A small test socket's lid swings on this shaft. Datum: the socket's middle; distances along the axis in mm.
- Passes through Ø1.75 bores. Base knuckles form the outer ends of the stack, at ±15.4.
- Lid knuckles lie from 8.4 to 12.8 on both sides, with base knuckles 0.1 away on either side of each.
- When someone leans on the open lid, each lid knuckle pulls with 225 N.
- A coil spring of 1.9 inner diameter surrounds the middle.
- Must not wander out, yet can be removed for service. It is fitted from the left.
- Room: 20 either way from the middle, 2.2 round the axis.
- −60 to +150 °C, board wash once, 5,000 closings.
- 5,000 a year.

A diameter of 1.6 mm turns freely in the bores and leaves the spring 0.15 mm all round. Each lid knuckle loads the shaft in double shear, with 225 / (2 × 2.0 mm²) = 56 MPa, and bends it between the base knuckles with 112.5 × 1.2 / 0.40 = 340 MPa. Hardened 420 stainless steel bears both. That steel also resists the wash.

The shaft is fitted from one side, so one end can carry a fixed stop. Cold heading forms a head 2.7 mm across and 0.7 mm thick from the wire, without cutting bar down to size. The other end has a turned groove, 1.2 mm in diameter and 0.4 mm wide, for a standard E-ring that comes off for service. The groove starts 16 mm from the middle, just outside the stack and clear of the loaded length. A 0.2 mm chamfer leads the end through the knuckles.

CAD program (build123d, mm):

```python
"""Hinge shaft."""

from build123d import *

SHAFT_D = 1.6
SHAFT_CHAMFER = 0.2
GROOVE_D = 1.2
GROOVE_W = 0.4  # the narrowest grooving blade
HEAD_D, HEAD_H = 2.7, 0.7
HINGE_GROOVE, HINGE_END = 16, 18  # from the middle to the groove and to the end
HINGE_W = 31
EDGE_R = 0.2

with BuildPart() as shaft:
    with Locations((0, 0, -HINGE_W / 2)):
        Cylinder(SHAFT_D / 2, HINGE_W / 2 + HINGE_END, align=(Align.CENTER, Align.CENTER, Align.MIN))
        Cylinder(HEAD_D / 2, HEAD_H, align=(Align.CENTER, Align.CENTER, Align.MAX))
    chamfer(edges().sort_by(Axis.Z)[-1], SHAFT_CHAMFER)
    fillet(edges().sort_by(Axis.Z)[0], EDGE_R)
    with BuildSketch(Plane.XZ), Locations((GROOVE_D / 2, HINGE_GROOVE)):
        Rectangle(SHAFT_D, GROOVE_W, align=Align.MIN)
    revolve(mode=Mode.SUBTRACT)

result = shaft.part
```
